- This frame surrounds a heated and cooled tube block and presses two seals that keep condensate from the parts below.
- Datum: top of the circuit board, z = 0, at the block's middle.
- Lower seal, on the board: 102.4 × 56.4 outside, 97.8 × 51.8 inside, 2 thick, to be pressed to 1.6.
- Upper seal, on the block's flange at z = 3.7: 87.6 × 38.6 outside, 77.4 × 32.4 inside, also 2 pressed to 1.6.
- The block's body, 77 × 32, must stay open from above.
- Block screws at x = ±14.5 and ±30.5, y = ±22.5: 6 mm washers, 4.7 mm heads up to z = 7.1.
- A plate holds the frame down. Its underside has a recess of 102.6 × 57.6 with corner radius 18.5: face at z = 8.6, window 98.4 × 50.4 with corner radius 10.2. Its screw lands, 5.8 across, stand at (±42.5, ±29.5).
- A 105 °C platen comes down to z = 17.
- Block at 4 to 99 °C; swabbed with ethanol. 1,500 yearly.

Two seals at different heights must be squeezed by one part beside a 99 °C block, so it has to stay stiff when hot and stand ethanol. I mould it in PPS with 40% glass.

It is a hollow frame, 98 × 50 and 13.9 high, on a wider skirt of 102 × 56. The plate bears on the skirt's top, 7 mm up, and the skirt's rim presses the lower seal. Round the 84 × 35 opening a lip hangs from the crown to 3.7 above the rim and presses the upper one.

The skirt also makes room for the block screws: its roof clears their heads by 0.3. Its corners have a 17.5 radius, which passes the screw lands by 0.6; a 10 mm radius would run into them. Walls are about 1.6, the skirt's roof 1.2, and everything drafts 1 degree, so a plain two-part mould serves. The crown's edges are rounded by 2 for wiping.

CAD program (FreeCAD, mm):

```python
"""Retainer. Its z = 0 is the skirt's rim, 1.6 above the top of the circuit board."""

import math

import FreeCAD as App
import Part
from FreeCAD import Vector

PLATE_Z = 92
FRAME, FRAME_OPENING, FRAME_H, FRAME_WALL = (98, 50, 10), (84, 35, 5), 13.9, 1.6
SKIRT, SKIRT_H, SKIRT_ROOF = (102, 56, 17.5), 7, 1.2  # the retainer's wider part under the plate
FLANGE_T = 2
MODULE_T = 3.3
BOARD_T = 1.6
GASKET_ROOM = 1.6
SINK_Z = PLATE_Z - BOARD_T
BLOCK_Z = SINK_Z + MODULE_T
FRAME_Z = PLATE_Z + GASKET_ROOM
LIP_Z = BLOCK_Z + FLANGE_T + GASKET_ROOM - FRAME_Z


def grown(outline, by):
    return outline[0] + 2 * by, outline[1] + 2 * by, outline[2] + by


def rounded_rectangle(outline, z):
    length, width, radius = outline
    x, y = length / 2, width / 2
    cx, cy = x - radius, y - radius
    up = Vector(0, 0, 1)
    return Part.Wire([
        Part.makeLine(Vector(x, -cy, z), Vector(x, cy, z)),
        Part.makeCircle(radius, Vector(cx, cy, z), up, 0, 90),
        Part.makeLine(Vector(cx, y, z), Vector(-cx, y, z)),
        Part.makeCircle(radius, Vector(-cx, cy, z), up, 90, 180),
        Part.makeLine(Vector(-x, cy, z), Vector(-x, -cy, z)),
        Part.makeCircle(radius, Vector(-cx, -cy, z), up, 180, 270),
        Part.makeLine(Vector(-cx, -y, z), Vector(cx, -y, z)),
        Part.makeCircle(radius, Vector(cx, -cy, z), up, 270, 360),
    ])


def tapered(outline, height, taper, z=0):
    """A rounded block that narrows upwards by taper degrees on each side."""
    top = grown(outline, -height * math.tan(math.radians(taper)))
    return Part.makeLoft([rounded_rectangle(outline, z), rounded_rectangle(top, z + height)], True, True)


def retainer_room():
    frame = tapered(grown(FRAME, -FRAME_WALL), FRAME_H - FRAME_WALL, 1)
    skirt = tapered(grown(SKIRT, -FRAME_WALL), SKIRT_H - SKIRT_ROOF, 1)
    room = frame.fuse(skirt).removeSplitter()
    # leaves the lip that presses the block's gasket
    return room.cut(tapered(grown(FRAME_OPENING, FRAME_WALL + 0.1), FRAME_H, -1, LIP_Z))


retainer = tapered(FRAME, FRAME_H, 1).fuse(tapered(SKIRT, SKIRT_H, 1)).removeSplitter()
retainer = retainer.cut(tapered(FRAME_OPENING, FRAME_H, -1))
crown = [e for e in retainer.Edges if all(abs(v.Z - FRAME_H) < 1e-4 for v in e.Vertexes)]
retainer = retainer.makeFillet(2, crown)
retainer = retainer.cut(retainer_room())

result = retainer.removeSplitter()
Part.show(result)
```
